A table on a lifting head shifts sideways by 80 mm each way, and it hangs on two parallel shafts that move with it. From the table's middle, its end plates lie between 159 and 167 mm on each side, with 30.3 mm holes for the shaft. The fixed block between them holds two linear ball bushings for each shaft, bored for 30 h6, with their centres 41 mm to each side of the block's middle. The front shaft is the worse loaded: each end plate presses on it with up to 3.6 kN, also with the table fully aside. Dust gets in on building sites, and the shafts must be replaceable with hand tools. 200 a year are needed.

Balls roll directly on this shaft, so its surface must be hard and true to h6. Ready hardened and ground shafting has both, and only needs cutting to length and work on its ends. Plating would spoil the fit, so the shaft runs greased.

With the table fully aside, one end plate is 243 mm from the block's middle, 202 mm beyond the nearer bushing. There 3.6 kN bends the shaft with 727 N m, and a 30 mm bar sees 274 MPa. Hardened shafting carries that.

The length is 334 mm, flush with both end plates. An M10 thread, 22 mm deep, is tapped into the soft core at each end. A screw with a wide washer then holds the shaft against the plate, and two screws release it.

A sharp outer rim can cut the bushings' seals and knock out balls when the shaft is pushed in. So each end has a lead-in chamfer, 2 mm long and at 30 degrees to the axis, which narrows its face to 27.7 mm. That leaves 6 of each end plate's 8 mm to press on the shaft, and 3.6 kN on 30 x 6 mm is only 20 MPa.

The model, in FreeCAD:

```python
"""Slide shaft."""

import FreeCAD as App
import Part
from FreeCAD import Vector

EDGE = 0.5  # largest countersink at the mouth of a tapped hole
PITCH = {3: 0.5, 4: 0.7, 5: 0.8, 6: 1, 8: 1.25, 10: 1.5, 12: 1.75, 16: 2}
STOP_RING = (33, 50, 4)
BLOCK = (150, 190, 56)
SHIFT = 80
BALL_BUSH = (30, 47, 68)  # ISO 10285 series 3, in an H7 bore
TABLE_T = 8
TABLE_IN = BLOCK[0] / 2 + SHIFT + STOP_RING[2]
TABLE_X = TABLE_IN + TABLE_T
LEAD_IN = (2, 1.155)  # chamfer along and across the shaft, 30 degrees to its axis, which spares the bushings' seals and balls


def section(*corners):
    """The half section (r, z) of a round piece, ready to revolve about z."""
    points = [Vector(x, 0, z) for x, z in corners]
    return Part.Face(Part.makePolygon(points + points[:1]))


def blind_sizes(d, depth, pitch):
    """The tap drill of a thread, and how deep it runs at its full diameter."""
    return round(d - pitch, 1) if d < 15 else round(2 * (d - pitch)) / 2, depth + 3 * pitch


def blind_thread(d, depth, pitch=None):
    """The room of a countersunk, blind tapped hole that runs down from z = 0, with the drill's run-on and point."""
    (core, drilled), mouth = blind_sizes(d, depth, pitch or PITCH[d]), min(EDGE, round(d / 20, 1))
    profile = section((0, 0), (d / 2 + mouth, 0), (d / 2, -mouth), (d / 2, -depth), (core / 2, -depth), (core / 2, -drilled), (0, -drilled - 0.3 * core))
    return profile.revolve(Vector(0, 0, 0), Vector(0, 0, 1), 360)


FLIP = App.Rotation(Vector(1, 0, 0), 180)

r, (along, across) = BALL_BUSH[0] / 2, LEAD_IN

profile = section((0, -TABLE_X), (r - across, -TABLE_X), (r, along - TABLE_X), (r, TABLE_X - along), (r - across, TABLE_X), (0, TABLE_X))
shaft = profile.revolve(Vector(0, 0, 0), Vector(0, 0, 1), 360)
for place in (App.Placement(Vector(0, 0, TABLE_X), App.Rotation()), App.Placement(Vector(0, 0, -TABLE_X), FLIP)):
    shaft = shaft.cut(blind_thread(10, 22).transformed(place.toMatrix()))

result = shaft
Part.show(result)
```
